- One pole of the charging point at a robot's end, which a dock's contact touches each time the robot parks. 48 V DC, 20 A.
- Datum: the contact's centre on its back face.
- Back: a plastic block, 10 mm thick, with M4 threads 15 mm to the left and right of the centre.
- The block has an upright slot behind the centre, 13 mm wide and 24 mm high. In it lies a cable lug with a 2 mm palm and a 5.3 mm hole, to be fastened from behind by an M5 × 6 screw.
- The other pole's centre is 80 mm away. Keep at least 20 mm between the two.
- Nothing may stand proud of the touching face.
- Laboratory air, occasional splashes; 300 a year.

Twenty amperes pass from the lug into the plate and out at its face, so the plate is copper. It is 50 × 30 × 5 mm, laser-cut with 4 mm corner radii. Across the middle, beside the thread, (30 − 5) × 5 = 125 mm² remain, so the current density is only 0.16 A/mm².

The thickness comes from the screws. An M5 × 6 screw through a 2 mm palm has 4 mm left and, at its nominal length, would end level with the face of a 4 mm plate, where the dock touches. But its length may be 0.24 mm over, and it would then stand that much proud, which is not allowed. The plate is therefore 5 mm thick, so that even the longest screw ends 0.76 mm under the face. The two M4 holes are countersunk 2.2 mm deep, which sinks their heads and leaves metal under them.

At 30 mm high the plate covers the lug's slot completely, and at 50 mm long it keeps 30 mm to the other pole. Holes and thread are drilled after cutting.

The model, in FreeCAD:

```python
"""Charging contact."""

import FreeCAD as App
import Part
from FreeCAD import Vector

CONTACT_SCREW_X = (-15, 15)
CONTACT_SIZE = (50, 30, 5)  # so thick that even the longest M5 x 6 screw ends under the face
CLEAR = {2: 2.4, 2.5: 2.9, 3: 3.4, 4: 4.5, 5: 5.5, 6: 6.6, 8: 9}
SINK = 2.24  # a countersunk head, in diameters
DOWN = Vector(0, 0, -1)


def make_charging_contact():
    length, width, thickness = CONTACT_SIZE
    contact = Part.makeBox(length, width, thickness, Vector(-length / 2, -width / 2, 0))
    corners = [e for e in contact.Edges if e.BoundBox.ZLength > thickness / 2]
    contact = contact.makeFillet(4, corners)

    # countersunk screw holes; each 90 degree cone has its tip inside the hole
    sink_r = SINK * 4 / 2 + 0.01
    for x in CONTACT_SCREW_X:
        top = Vector(x, 0, thickness + 0.01)
        contact = contact.cut(Part.makeCylinder(CLEAR[4] / 2, thickness + 0.02, top, DOWN))
        contact = contact.cut(Part.makeCone(sink_r, 0, sink_r, top, DOWN))

    # tapped terminal hole (d is the thread)
    d = 5
    return contact.cut(Part.makeCylinder(d / 2, thickness + 0.02, Vector(0, 0, -0.01)))


result = make_charging_contact()
Part.show(result)
```
